Inside a robot's arm a frameless motor drives the elbow by belt. This housing holds the motor on one of the arm's plates. Distances run inward from that plate's inner face, along the motor axis.

1. The 6 mm plate has four slots for M3 screws, spaced 32 × 24 mm, that let the motor slide 1.5 mm either way to tension the belt.
2. An 8 mm shaft passes through the plate to the belt's pulley, on a bearing of 8 × 16 × 5 mm pressed in by its outer ring.
3. The stator is 50 mm in diameter and bonded in. Its 8 mm stack starts at 12 mm. The windings reach 4 mm further at each end, at 46 mm diameter.
4. A cap with a 50 mm spigot closes the housing at 28 mm, on four M3 screws on a 56 mm circle. It carries the shaft's second bearing.
5. The motor gives 0.25 N m, and its leads must get out.
6. The arm's front cover leaves a 33 mm radius round the motor axis.
7. Twenty a year.

A frameless motor has no bearings of its own, so this piece and its cap keep the rotor centred in the stator. The stator's seat and the bearing's seat are therefore turned in one chucking.

I use 6061-T6, which also leads the windings' heat into the arm plate. The outside is 62 mm, which leaves 2 mm to the 33 mm radius, enough for the 1.5 mm that the motor slides. The wall round the stator is then 6 mm, just enough for M3 threads with 1.5 mm of metal on each side.

The end against the plate is 6 mm thick. It holds the 5 mm bearing behind a 1 mm lip and takes the four mounting screws in its own threads.

Between bearing and stack the bore is 47.5 mm. That clears the windings and leaves a shoulder at 12 mm on which the stator comes to rest. Beyond it the bore is 50.04 mm, which gives the adhesive its gap and also receives the cap's spigot. The leads leave by a 6 mm hole in the side.

The part in FreeCAD (millimetres):

```python
"""Elbow motor housing."""

import math
import FreeCAD as App
import Part
from FreeCAD import Vector

FAR = 1000
LEAD = 0.4  # lead-in chamfer of turned edges
BOND = 0.04
TIGHT = 0.01
PITCH = {3: 0.5, 4: 0.7, 5: 0.8, 6: 1, 8: 1.25}
BEARINGS = {6004: (20, 42, 12), 6804: (20, 32, 7), 6803: (17, 26, 5), 6800: (10, 19, 5), 688: (8, 16, 5)}


def circle_of(pcd, count, start=0):
    """Places evenly spaced on a bolt circle."""
    return [(pcd / 2 * math.cos(a), pcd / 2 * math.sin(a)) for a in (math.radians(start + 360 * k / count) for k in range(count))]


def corners_of(length, width, x=0, y=0):
    return [(x + i * length / 2, y + j * width / 2) for i in (-1, 1) for j in (-1, 1)]


ELBOW_MOTOR, ELBOW_STACK_Z = (50, 8, 16, 35, 26), 12
CAN_D, CAN_L, CAN_END, CAN_PCD, CAN_HOLES = 62, 28, 6, 56, corners_of(32, 24)


def drill(shape, z, spots, d, depth=FAR):
    """Holes going down from height z."""
    return shape.cut([Part.makeCylinder(d / 2, depth, Vector(x, y, z), Vector(0, 0, -1)) for x, y in spots])


def tap(shape, z, spots, m, depth):
    """Blind threads, with the tap drill's run-out below."""
    shape = drill(shape, z, spots, m, depth)
    return drill(shape, z, spots, m - PITCH[m], depth + 2 * PITCH[m])


stator = ELBOW_MOTOR[0]
_, seat, width = BEARINGS[688]

outer_r = CAN_D / 2
shaft_r = (seat - 2.5) / 2
seat_r = (seat - TIGHT) / 2
ledge_r = (stator - 2.5) / 2
stator_r = (stator + BOND) / 2

# half section, as (radius, z)
section = [
    (shaft_r, 0),
    (outer_r - LEAD, 0),
    (outer_r, LEAD),
    (outer_r, CAN_L - LEAD),
    (outer_r - LEAD, CAN_L),
    (stator_r + LEAD, CAN_L),
    (stator_r, CAN_L - LEAD),
    (stator_r, ELBOW_STACK_Z),
    (ledge_r + LEAD, ELBOW_STACK_Z),
    (ledge_r, ELBOW_STACK_Z - LEAD),
    (ledge_r, CAN_END),
    (seat_r + LEAD, CAN_END),
    (seat_r, CAN_END - LEAD),
    (seat_r, CAN_END - width),
    (shaft_r, CAN_END - width),
]
points = [Vector(r, 0, z) for r, z in section]
profile = Part.Face(Part.makePolygon(points + points[:1]))
part = profile.revolve(Vector(0, 0, 0), Vector(0, 0, 1), 360)

part = drill(part, CAN_END, CAN_HOLES, 3)
part = tap(part, CAN_L, circle_of(CAN_PCD, 4, 45), 3, 8)
part = part.cut(Part.makeCylinder(6 / 2, 10, Vector(0, -outer_r - 1, CAN_L - 5), Vector(0, 1, 0)))  # the stator's leads

result = part.removeSplitter()
Part.show(result)
```
